- Rear half of a tilting camera's housing. Datum: the pivot axis, along x; the lens looks to -y, z is up.
- Front half: meets at y 0, barrel radius 10.3, 20 wide. Two 1.4 x 5 tapping screws from behind at x ±7.4, z 0, needing 3.8 in the front.
- Each half carries half of two 3 mm pivots, out to x ±13.3.
- Tilt: 20 degrees up, 75 down. Fixed walls: x ±10.8; a bulkhead 11.5 behind the axis, below it; a brow's edge 12.7 from the axis above.
- A 0.8 mm wire drives it from +x, 5.5 from the axis, 65 degrees up from the rearward direction, with up to 4.2 N.
- Sensor module: 9.4 square, back face y -2. Its flat cable, 6 wide, centred on x -1.5, loops out behind and below.
- Falls of 1.5 m.
- 200,000 a year.

The half is an ABS moulding with 1.1 mm walls, parted at the pivot axis, so each pivot is split and needs no side core.

The crank hole is the exception. It is 0.85 mm across and runs along x, so a side pin in the mould forms it. The wire bears on it with 4.2 / (0.8 x 1.1) = 4.8 MPa, which ABS carries easily.

Screw wells stop 1.2 mm short of the joint, which leaves 3.8 mm of the 5 mm screws in the front half. A notch 6.7 mm wide at the joint, open there and through the back, gives the cable 0.35 mm a side while its loop moves with the tilt; draft narrows it to 6.5 mm at the back, which leaves 0.26 mm a side. Beside it, a rib ends 0.25 mm behind the sensor module and backs it in a knock.

The upper rear corner is squared and rounded to 5.2 mm. It reaches about 12.4 mm from the axis and so passes under the brow.

The part in FreeCAD (millimetres):

```python
"""Camera back."""

import math

import FreeCAD as App
import Part
from FreeCAD import Vector

WALL = 1
DRAFT = 1
M_CLEAR = 1.6
PIVOT_D = 3
TILT_UP = 20
BARREL_R, BARREL_X, BARREL_EDGE, BARREL_BACK = 10.3, 10, 2, 5.2
CAMERA_WALL = 1.1
PIVOT_X = 13.3
CAMERA_SCREW_X = 7.4
SENSOR_Y = -2
FLEX_X = -1.5
FLEX_W = 6
FLEX_PLAY = 0.35
FLEX_TOP = 4.3
CRANK_R, CRANK_ANGLE, CRANK_HOLE = 5.5, 45, 0.85
LINK_X = 11
CAMERA_LEG = 3.2


def polar(r, angle, about=(0, 0)):
    return (about[0] + r * math.cos(math.radians(angle)), about[1] + r * math.sin(math.radians(angle)))


def tan(angle):
    return math.tan(math.radians(angle))


def post(d, root, tip, draft=DRAFT):
    """A drafted round boss or core pin, d across at its root."""
    r, h = d / 2, abs(tip - root)
    return Part.makeCone(r, r - h * tan(draft), h, Vector(0, 0, root), Vector(0, 0, tip - root))


def pad(x0, x1, y0, y1, root, tip, draft=DRAFT):
    """A drafted rib, pad or pocket along z, x0 to x1 and y0 to y1 at its root."""
    wires = []
    for z, d in ((root, 0), (tip, abs(tip - root) * tan(draft))):
        corners = [(x0 + d, y0 + d), (x1 - d, y0 + d), (x1 - d, y1 - d), (x0 + d, y1 - d), (x0 + d, y0 + d)]
        wires.append(Part.makePolygon([Vector(x, y, z) for x, y in corners]))
    return Part.makeLoft(wires, True, True)


def rod(d, x0, x1, y, z):
    """A cylinder along x."""
    return Part.makeCylinder(d / 2, abs(x1 - x0), Vector(min(x0, x1), y, z), Vector(1, 0, 0))


FLEX_LANE = [FLEX_X + s * (FLEX_W / 2 + FLEX_PLAY) for s in (-1, 1)]


def along_lens(shape):
    """Turns a shape drawn along +z so that it lies along the line of sight."""
    return shape.rotated(Vector(0, 0, 0), Vector(1, 0, 0), 90)


def camera_body(inset=0):
    """The barrel behind the seam, with its square shoulder. With an inset, the room inside."""
    r, side = BARREL_R - inset, BARREL_X - inset
    back, lean = BARREL_BACK - inset, 2 * r * tan(1.5 * DRAFT)

    def at(point):
        return Vector(-r, *point)

    # the round barrel runs into a drafted shoulder with a rounded corner
    corner = (r - back, r * (1 - tan(DRAFT)) - back * tan((90 - DRAFT) / 2))
    top = at(polar(r, 90 - 2 * DRAFT))
    bottom = at((r, 0))
    corner_top = at(polar(back, 90 - DRAFT, corner))
    corner_back = at(polar(back, 0, corner))
    outline = Part.Wire([
        Part.Arc(top, at((-r, 0)), bottom).toShape(),
        Part.LineSegment(bottom, corner_back).toShape(),
        Part.Arc(corner_back, at(polar(back, (90 - DRAFT) / 2, corner)), corner_top).toShape(),
        Part.LineSegment(corner_top, top).toShape(),
    ])
    barrel = Part.Face(outline).extrude(Vector(2 * r, 0, 0))

    sides = [(-side, 0), (side, 0), (side - lean, 2 * r), (lean - side, 2 * r), (-side, 0)]
    plan = Part.Face(Part.makePolygon([Vector(x, y, -2 * r) for x, y in sides]))
    body = barrel.common(plan.extrude(Vector(0, 0, 4 * r))).Solids[0]

    edges = [e for e in body.Edges if abs(e.CenterOfMass.x) > side - 1 and abs(e.CenterOfMass.y) > 0.1]
    return body.makeFillet(BARREL_EDGE - inset, edges)


def camera_half():
    """The hollow back half of the camera, with its share of the two pivots."""
    pivot = rod(PIVOT_D, -PIVOT_X, PIVOT_X, 0, 0)
    pivot = pivot.makeChamfer(0.3, [e for e in pivot.Edges if isinstance(e.Curve, Part.Circle)])
    pivot = pivot.common(Part.makeBox(2 * PIVOT_X + 2, PIVOT_D, 2 * PIVOT_D, Vector(-PIVOT_X - 1, 0, -PIVOT_D)))
    half = pivot.fuse(camera_body()).removeSplitter()
    return half.cut(camera_body(CAMERA_WALL))


CAMERA_SCREWS = [Vector(s * CAMERA_SCREW_X, 0, 0) for s in (1, -1)]


def flex_notch():
    """The opening that the flat cable's loop sweeps through; it is open at the seam"""
    return along_lens(pad(*FLEX_LANE, -BARREL_R - 1, FLEX_TOP, 0, -BARREL_R - 1, DRAFT / 2))


def make_camera_back():
    room = camera_body(WALL / 2)
    fittings = []
    hollows = []
    for screw in CAMERA_SCREWS:  # drawn along +z
        fittings.append(along_lens(post(5, -BARREL_R, 0, DRAFT / 2).translated(screw)).common(room))
        hollows.append(along_lens(post(3.05, -BARREL_R - 1, -1.2, DRAFT / 2).translated(screw)))
        hollows.append(along_lens(Part.makeCylinder(M_CLEAR / 2, 2, screw + Vector(0, 0, -2))))

    back = camera_half()
    for fitting in fittings:
        back = back.fuse(fitting)
    back = back.fuse(along_lens(pad(FLEX_LANE[1] + 0.3, FLEX_LANE[1] + 1.7, -2.5, 2.5, 0.5 - BARREL_R, -SENSOR_Y - 0.25, DRAFT / 2)))  # backs the module in a knock
    back = back.removeSplitter()
    for hollow in hollows:
        back = back.cut(hollow)
    back = back.cut(flex_notch())
    back = back.cut(rod(CRANK_HOLE, LINK_X - CAMERA_LEG, BARREL_X + 1, *polar(CRANK_R, CRANK_ANGLE + TILT_UP)))
    return back.removeSplitter()


result = make_camera_back()
Part.show(result)
```
